Three rocking levers in a diesel's aluminium rocker box need a common fixed pivot that also brings them oil. Positions are along the pivot, from the middle lever's centre.

- Levers: bore 28.1 mm, width 31.8 mm, centred at −32, 0 and +32 mm.
- Housing: a 28 mm bore, in two pedestals whose inner faces stand at −48 and +48 mm. The bore is blind at −90 and open at +96 mm, where the pivot goes in.
- Oil arrives from below at −80 mm, at about 3.5 bar.
- The middle lever works the injector and pushes the pivot upward with 17.3 kN at each injection, 750 times a minute. The outer levers load it less.
- The pivot must not leak oil at its ends. An M6 set screw in the housing presses on it from above, at +70 mm, so that it cannot turn.

Six go into each engine: 300 a year.

Bending between the pedestals is the main load. With 17.3 kN spread over the middle lever, the moment is 17.3 × (96 / 4 − 31.8 / 8) = 346 N m. At the middle oil hole the section modulus is about 1.95 cm³, so the top of the shaft sees about 177 MPa.

The load pushes upward, so the top is stretched and the underside squeezed. All four 4 mm oil holes therefore face down, where they do not open a crack. One meets the supply at −80 mm, and three feed the levers.

They join a 10 mm bore drilled from the rear. It stops at +37 mm, so the front end stays solid under the set screw, and the housing's blind end closes the rear. No plugs are needed.

The shaft is 184 mm long and ground to 28.04 mm: a press fit in the housing, with 0.06 mm of play in the levers. C45 is turned from bar and induction-hardened where the levers rub.

The model, in CadQuery:

```python
"""Rocker shaft."""

import cadquery as cq

PRESS = 0.04
COVER_W = 192
ROCKER_FEED_X = -80
VALVE_AT = 32
ROCKER_SHAFT_D = 28

ROCKER_SHAFT_X, ROCKER_OIL_WAY = (7 - COVER_W / 2, COVER_W / 2 - 1), (10, VALVE_AT + 5)

rear, front = ROCKER_SHAFT_X
radius = (ROCKER_SHAFT_D + PRESS) / 2
lead = 0.5

# A shaft with a lead-in on both ends
shaft = (
    cq.Workplane("XY")
    .polyline([
        (rear, 0),
        (rear, radius - lead),
        (rear + 2 * lead, radius),
        (front - 2 * lead, radius),
        (front, radius - lead),
        (front, 0),
    ])
    .close()
    .revolve(360, (0, 0, 0), (1, 0, 0))
)

oil_way_d, oil_way_end = ROCKER_OIL_WAY
oil_way = (
    cq.Workplane("YZ", origin=(rear, 0, 0))
    .circle(oil_way_d / 2)
    .extrude(oil_way_end - rear)
)  # the blind end of the box's bore shuts it

feeds = (
    cq.Workplane("XY")
    .pushPoints([(x, 0) for x in (ROCKER_FEED_X, -VALVE_AT, 0, VALVE_AT)])
    .circle(4 / 2)
    .extrude(-ROCKER_SHAFT_D)
)

result = shaft.cut(oil_way).cut(feeds)
```
